The operator steers the lifter by a handle with two parallel side members, 440 mm apart. Design the side member. All positions are from the beam's centre line, forward being toward the operator.

It rests on two supports with upright M6 threads, one 55 mm in front and one 55 mm behind. The supports are welded on, so their places scatter a little. Four cross bars, all 20 mm high, are welded between the members: two for a control box at 180 and 262 mm forward, one for a valve at 665 mm, and the grip, 20 mm wide, at 883 mm. The operator may pull or lean with 400 N at the grip, shared by both members. They are painted together with the cross bars. 200 a year.

Bending at the front screw decides this part. Half of 400 N acts 883 − 55 = 828 mm away, which is 166 N·m. I choose solid 20 mm square bar in S355, level with the cross bars. Beside a 7 mm hole its section modulus is 13 × 20² / 6 = 867 mm³, so the stress is 191 MPa against a yield of 345. A 20 × 20 × 2 tube has about 465 mm³ there and would see about 356 MPa, which is its yield, and the screw could crush it.

The bar is sawn to 1,085 mm. It runs from 188 mm behind the beam's centre line to 897 mm in front, 4 mm past the grip, which leaves room for the weld.

The holes are 7 mm for M6 screws, to take up the scatter of the supports. There are four at a pitch of 110 mm; the two front ones are spare.

The part in FreeCAD (millimetres):

```python
"""Rail. Square bar: 400 N on the grip gives 190 MPa at its front bolt. Two of its holes are spare."""

import FreeCAD as App
import Part
from FreeCAD import Vector

LOOSE_M6 = 7  # holes that take up the scatter of welding and folding
BEAM_W = 80
RAIL, RAIL_R = 20, 1  # solid
RAIL_FRONT = -897
RAIL_REAR = 188
FOOTING_D = 30
RAIL_PITCH, RAIL_HOLES = BEAM_W + FOOTING_D, 4
RAIL_HOLE_Y = [RAIL_PITCH / 2 - k * RAIL_PITCH for k in range(RAIL_HOLES)]
Z = Vector(0, 0, 1)

length = RAIL_REAR - RAIL_FRONT
rail = Part.makeBox(RAIL, length, RAIL, Vector(-RAIL / 2, RAIL_FRONT, -RAIL / 2))
rail = rail.makeFillet(RAIL_R, [e for e in rail.Edges if abs(e.Length - length) < 0.001])
holes = [Part.makeCylinder(LOOSE_M6 / 2, RAIL + 2, Vector(0, y, -RAIL / 2 - 1), Z) for y in RAIL_HOLE_Y]
rail = rail.cut(holes)

result = rail
Part.show(result)
```
